The front of a carrier's sheet steel cabinet has a recessed control panel between two cheeks. This part is the side of the recess, one on each side. Datum: cheek front y = 0, floor z = 0, in mm.

- Cheek front sheet, 1.5 thick: its outer face rises at y 0 from z 50 to 420, follows an arc of R500, then a blend of R20 into the roof at z 820, and ends at y 281.
- Control panel, 1.5 thick, butts against this part's face. Its front is at y 60 up to z 415, then leans back to y 280 at z 820.
- Shelf below: top at z 50.
- A chassis plate has its edge at y 74, z 273 to 281. The cabinet is lowered past it.
- The electrical plate, also on the chassis, has a top flange with its front edge at y 283, z 804 to 806. It stands behind the left part, seen from the front; on the right it is notched.
- Visible, painted, with no open seams. People lean on it.
- 240 a year.

The sheets it is welded to are 1.5 mm thick, so this is 1.5 mm DC01 too. It welds evenly with them and grinds to a clean corner. It stays flat, and the laser cuts the long front curve as easily as a straight line. The same blank serves left and right.

The front edge follows the outer face of the cheek's front sheet, so that seam can be ground flush and painted.

The rear edge is the free choice. Ending it flush with the panel would leave only a corner to weld. From z 320 up it runs on, about 10 mm behind the panel's front face, so a fillet can be laid inside where it does not show. Below z 300 it is cut back to the panel's rear face, which leaves 12.5 mm to the chassis plate as the cabinet comes down. The tightest place is under the roof: there the edge ends at y 281.3, only 1.7 mm in front of the electrical plate's flange, so it must not run further back.

The part in CadQuery (millimetres):

```python
"""Cheek wall, drawn lying flat: x runs back from the cheek's front, y up from the floor, and z through the sheet."""

import math
import cadquery as cq

HEIGHT = 800
CLEAR = 20  # floor clearance
ROOF = CLEAR + HEIGHT
SKIN = 1.5
CHEEK_R = 500
CHEEK_KNEE = 420
CHEEK_BLEND = 20
CHEEK_FLAT = 3  # straight between the cheek's two rolled arcs
CHEEK_LAP = 10  # the cheek wall runs on behind the console for the weld
RECESS_Y = 60
FOLD_Z = 415
CONSOLE_TOP = 280
LEAN = math.atan2(CONSOLE_TOP - RECESS_Y, ROOF - FOLD_Z)
ROOF_FRONT = CONSOLE_TOP + SKIN * math.cos(LEAN)
SHELF_Z = 50

# The cheek's front from the side: upright, a wide arc, and a blend into the roof.
span = math.hypot(CHEEK_R - CHEEK_BLEND, CHEEK_FLAT)
sweep = math.asin((ROOF - CHEEK_KNEE - CHEEK_BLEND) / span) - math.atan2(CHEEK_FLAT, CHEEK_R - CHEEK_BLEND)

wall = (
    cq.Workplane("XY")
    .moveTo(0, SHELF_Z)
    .lineTo(0, CHEEK_KNEE)
    .tangentArcPoint((CHEEK_R * (1 - math.cos(sweep)), CHEEK_R * math.sin(sweep)))
    .line(CHEEK_FLAT * math.sin(sweep), CHEEK_FLAT * math.cos(sweep))
    .tangentArcPoint((CHEEK_BLEND * math.cos(sweep), CHEEK_BLEND * (1 - math.sin(sweep))))
    .lineTo(ROOF_FRONT, ROOF)
    .lineTo(ROOF_FRONT, ROOF - CHEEK_LAP / math.tan(LEAN))
    .lineTo(RECESS_Y + CHEEK_LAP, FOLD_Z)
    .lineTo(RECESS_Y + CHEEK_LAP, CHEEK_KNEE - 100)
    .lineTo(RECESS_Y + SKIN, CHEEK_KNEE - 120)
    .lineTo(RECESS_Y + SKIN, SHELF_Z)
    .close()
    .extrude(SKIN)
)

result = wall
```
